The front of a rover's camera needs a cover that hides six infrared lamps and still lets their light out. It lies on a flat black face, 50 mm square with 10.5 mm corners. From that face's centre, y up, the lens axis is at (0, 7) mm. A lens turret, 21 mm across at its root, stands forward through the cover. The lamps shine through 6 mm windows on a 14 mm radius round the lens, three on each side, at 0 and ±40 degrees from level. A status lamp at (13, -16) and a microphone at (0, -5.5) must not be covered. Ten are needed a year.

The material follows from the lamps: black acrylic sheet that passes infrared looks closed to the eye and needs no windows of its own. It is milled from the sheet, with the protective film left on.

The hole for the turret is the tight spot. The lamp windows begin 11 mm from the lens axis, so a hole over 22 mm would uncover them. I make it 21.3 mm, which clears the turret by 0.15 mm all round and still covers the windows by 0.35 mm.

Two 1.5 mm pinholes serve the status lamp and the microphone. The microphone's hole leaves a web of 1.1 mm to the turret hole, so the cutter must go gently there. The pane is 1 mm thick, and its outer edge is rounded over that whole thickness and polished.

The model, in CadQuery:

```python
"""Camera pane. z = 0 on its front; the black face that it lies on is at z = -1."""

import cadquery as cq

PLAY = 0.3  # across the turret, in its hole
CAMERA = 50
CAMERA_CORNER = 10.5
FACE_T = 2  # the model starts this thick and is split at the pane's back
PANE_T = 1  # gloss black acrylic that is clear to infrared
PANE_EDGE = 1
LENS_Y = 7
TURRET = (21, 13.6, 5)  # root, tip, height
STATUS_LAMP = (13, -16)
MICROPHONE_AT = (0, -5.5)
PINHOLE_D = 1.5  # over the status lamp and the microphone

pane = (
    cq.Workplane("XY", origin=(0, 0, -FACE_T))
    .box(CAMERA, CAMERA, FACE_T, centered=(True, True, False))
    .edges("|Z")
    .fillet(CAMERA_CORNER)
    .faces(">Z")
    .edges()
    .fillet(PANE_EDGE)
    .faces(">Z")
    .workplane(offset=-PANE_T)
    .split(keepTop=True)
)
pane = (
    pane.copyWorkplane(cq.Workplane("XY"))
    .pushPoints([(0, LENS_Y)])
    .hole(TURRET[0] + PLAY)
    .copyWorkplane(cq.Workplane("XY"))
    .pushPoints([STATUS_LAMP, MICROPHONE_AT])
    .hole(PINHOLE_D)
)

result = pane
```
